This nut closes the cable entry of an outdoor solar connector by bending a ring of plastic fingers onto the cable. Datum: the rear end of the connector's threaded spigot.

- Spigot: Tr14 × 1.5, full thread from 2.1 to 11.6 mm ahead of the datum. A fixed collar stands 12.5 mm ahead; the nut must never reach it.
- Finger ring: collar Ø12.2, ending 1.2 mm behind the datum; twelve fingers reach 9 mm behind, Ø10.2 outside at their tips.
- Finger tips must move inward by at least 1.5 mm within three turns, then the nut must stop positively.
- Cable up to Ø6.3 passes through.
- Turned by hand, then by spanner to 1.5 N·m.
- At most Ø21. Flame class V-0, -40 to +85 °C.
- 2,000,000 a year.

Three turns of this thread give 4.5 mm, so the cone must move the tips 1.5 mm in less than that. A 22° cone does it in 4 mm: 4 × tan 22° = 1.6 mm. It narrows from Ø10.8 to Ø6.7, which still passes the largest cable. After those 4 mm an internal step meets the finger ring's collar, and the nut's face is still 2 mm short of the fixed collar.

PA6 V0 keeps metal off the outside of a high-voltage connector. The nut is injection moulded on a threaded core that unscrews. Twelve notches in the front face let the tool hold the nut while the core turns.

The barrel is Ø18.4, leaving about 1.5 mm of wall under the flutes. The twelve flutes are 0.5 mm deep for the fingers and run out at the rear, so they strip along the axis. A hexagonal boss, 13.6 mm across flats, takes the spanner.

The part in build123d (millimetres):

```python
"""Gland nut: axis z, pointing ahead, with the front face at z = 0.

Run on loosely, with the cone just at the finger tips, that face is 6.5 mm ahead of the brief's datum
and NUT_GAP behind the fixed collar.
"""

from math import radians, tan
from build123d import *

DRAFT = 1
THREAD_D = 14
SPIGOT_L = 12.5
NUT_R, NUT_REAR_R, NUT_END_R = 9.2, 9, 8.4
NUT_TAPER_AT, NUT_BARREL_L, NUT_L = 13.5, 16.8, 20.5
BOSS_AF, CABLE_HOLE_R = 13.6, 3.35
FLUTES, FLUTE_W, FLUTE_DEPTH, BAND_L = 12, 2.5, 0.5, 3.6
NOTCHES, NOTCH_CIRCLE_R = 12, 8.1
NUT_GAP = 6
NUT_TRAVEL = 4
CONE_R, CONE_AT, CONE_SLOPE = 5.4, 14.6, tan(radians(22))
CONE_END = CONE_AT + (CONE_R - CABLE_HOLE_R) / CONE_SLOPE
CLAW_RING_L = 1.2
STEP_AT = SPIGOT_L + CLAW_RING_L + NUT_TRAVEL - NUT_GAP

with BuildPart() as nut:
    with BuildSketch(Plane.XZ) as outline:
        Polygon((0, 0), (0, -NUT_BARREL_L), (NUT_END_R, -NUT_BARREL_L), (NUT_REAR_R, -NUT_TAPER_AT), (NUT_R, 0), align=None)
        rear, knee, front = outline.vertices().sort_by(Axis.X)[-3:]
        fillet([rear, front], 0.2)
        fillet(knee, 10)
    revolve(axis=Axis.Z)

    # Flutes, which follow the barrel's taper
    with BuildPart(mode=Mode.PRIVATE) as flute:
        for radius, at in ((NUT_R, BAND_L), (NUT_REAR_R, NUT_TAPER_AT), (NUT_END_R, NUT_BARREL_L + 0.1)):
            with BuildSketch(Plane.XY.offset(-at)):
                with Locations((radius - FLUTE_DEPTH, 0)):
                    RectangleRounded(2, FLUTE_W, 0.7, align=(Align.MIN, Align.CENTER))
        loft(ruled=True)
    with PolarLocations(0, FLUTES):
        add(flute.part, mode=Mode.SUBTRACT)

    # Hexagonal boss
    with BuildSketch(Plane.XY.offset(-NUT_BARREL_L)) as boss:
        RegularPolygon(BOSS_AF / 2, 6, major_radius=False)
        fillet(boss.vertices(), 1.5)
    extrude(amount=NUT_BARREL_L - NUT_L, taper=DRAFT)
    fillet(nut.edges().group_by(Axis.Z)[0], 0.6)

    # Thread, cone and cable hole
    with BuildSketch(Plane.XZ) as hollow:
        Polygon((0, 0), (0, -NUT_L), (CABLE_HOLE_R + 0.2, -NUT_L), (CABLE_HOLE_R, -CONE_END), (CONE_R, -CONE_AT),
                (CONE_R + 0.1, -STEP_AT), (THREAD_D / 2, -STEP_AT), (THREAD_D / 2, 0), align=None)
        fillet(hollow.vertices().sort_by_distance((THREAD_D / 2, -STEP_AT))[0], 0.6)
    revolve(axis=Axis.Z, mode=Mode.SUBTRACT)

    # Notches hold the nut while its core unscrews
    with BuildSketch():
        with PolarLocations(NOTCH_CIRCLE_R, NOTCHES):
            RectangleRounded(0.9, 2, 0.3)
    extrude(amount=-0.5, taper=5, mode=Mode.SUBTRACT)

result = nut.part
```
